A robot's tool shaft hangs in a matched pair of angular contact bearings at the top of a lifting carriage. The pair's outer rings must be clamped to the carriage; this part does that.

Take the shaft's axis and the carriage's top face as datum.

- The outer rings are 32 mm across and stand 0.4 mm above the face. Their inner edge is at 27 mm.
- A lock nut 25 mm across turns with the shaft, from 0.4 mm above the face upward.
- The carriage has four M3 threads on a 39 mm circle, at 45° to the arm.
- The ball screw's nut comes within 24 mm of the axis on one side.
- The clamp force should be about 4 kN. A jammed tool can push up with 520 N.
- 300 a year, inside a cover.

A flat ring is enough, since the bearings already stand 0.4 mm proud: the cap bears on them alone and never bottoms on the carriage.

The bore is 28 mm. That clears the turning lock nut by 1.5 mm all round and covers the outer 2 mm of the ring. The outside is 47 mm, half a millimetre short of the ball nut.

Thickness comes from bending between screws and ring. The screws sit 3.5 mm outside the ring's edge, so 4 kN makes 14 N m in all, which tries to dish the cap. So narrow a cap resists along its circumference, with 14,000 / 2π = 2,230 N mm in a section 9.5 mm wide. At 3 mm thick, that is 2,230 / (9.5 × 3² / 6) = 156 MPa for an even pull. Four separate screws raise the moment midway between them by the factor (π / 4) / sin 45° = 1.11 on their radius: 4,000 / 2π × (19.5 × 1.11 − 16) = 3,600 N mm, or 253 MPa, if the bearing presses back evenly. Normalised C45 yields at about 340 MPa, so 3 mm holds, with a third to spare. The clamp force is also far above the 520 N push.

The profile is laser cut and the four 3.4 mm holes are drilled in a jig. Tumbling takes off the burrs, which would otherwise tilt the bearing ring, and blackening keeps rust away.

The part in build123d (millimetres):

```python
"""Quill cap. z = 0 is its underside, 0.4 mm above the carriage's top face."""

import math
from build123d import *

CLEAR = {3: 3.4, 4: 4.5, 5: 5.5, 6: 6.6, 8: 9, 10: 11}


def bolt_circle(diameter, count, start=0, x=0):
    angles = [math.radians(start + 360 * k / count) for k in range(count)]
    return [(x + diameter / 2 * math.cos(a), diameter / 2 * math.sin(a)) for a in angles]


QUILL_SHOULDER_D = 28
CAP_T = 3
CARRIAGE_R = 23.5
QUILL_CAP_HOLES = bolt_circle(39, 4, 45)
DOWN = (Align.CENTER, Align.CENTER, Align.MAX)


def from_above(points, z):
    return [Location((x, y, z)) for x, y in points]


def plain_hole(d, depth):
    Cylinder(d / 2, depth, align=DOWN, mode=Mode.SUBTRACT)


def ring_blank(outside, bore):
    with BuildSketch() as blank:
        Circle(outside / 2)
        Circle(bore / 2, mode=Mode.SUBTRACT)
    return blank.sketch


def quill_cap_blank():
    return ring_blank(2 * CARRIAGE_R, QUILL_SHOULDER_D)


with BuildPart() as cap:
    extrude(quill_cap_blank(), amount=CAP_T)
    with Locations(*from_above(QUILL_CAP_HOLES, CAP_T)):
        plain_hole(CLEAR[3], CAP_T)

result = cap.part
```
